The condensing unit of a freezer stands on the cabinet's roof, which is 0.8 mm sheet over foam. Such thin sheet cannot hold its bolts, so something beneath must.

- The unit weighs 21 kg and has four M8 bolts, at the corners of a 320 x 380 mm rectangle.
- Bolts are 12 mm long. They pass 2 mm of unit frame and the roof sheet, which has 9 mm holes.
- Transport shocks of 3 g: about 150 N for each bolt.
- Fitted under the roof before the cabinet is foamed; no access from below afterwards.
- Bolts are tightened, and perhaps changed in service, from above only.
- The cold room's ceiling is 70 mm below the roof's top face; keep at least 50 mm of foam between.
- Two pieces a cabinet, 3,000 a year.

Nobody can hold a nut inside the foam, so the thread must be in the part and the part must not turn. A bar that takes two bolts does both: each bolt stops it from turning about the other. Two bars, each along a 320 mm side, serve the four bolts.

The bar is S235, 8 mm thick. That gives an M8 thread its own diameter in length. After frame and roof, 9.2 mm of bolt is left, so the whole thread is used. The bar takes only 8 mm from the insulation.

It is 350 mm long and 25 mm wide, which leaves 15 mm beyond each hole's centre. An upward pull presses this strip against the underside of the roof and spreads the force along the thin sheet.

Blanks are laser-cut from plate, tapped and zinc-plated. There is nothing to bend and no tool to pay for.

CAD program (build123d, mm):

```python
"""Unit backing."""

from build123d import *

PAD_T = 8
UNIT_HOLES = (320, 380)
ON = (Align.CENTER, Align.CENTER, Align.MIN)


def about(middle, size):
    return middle - size / 2, middle + size / 2


def at(places, z, origin=(0, 0, 0)):
    return [Vector(x, y, z) + origin for x, y in places]


length = UNIT_HOLES[0] + 30
width = 25
t = PAD_T
d = 8
places = [(x, 0) for x in about(0, UNIT_HOLES[0])]

with BuildPart() as part:
    Box(length, width, t, align=ON)
    with Locations(*at(places, t)):
        Hole(d / 2)

result = part.part
```
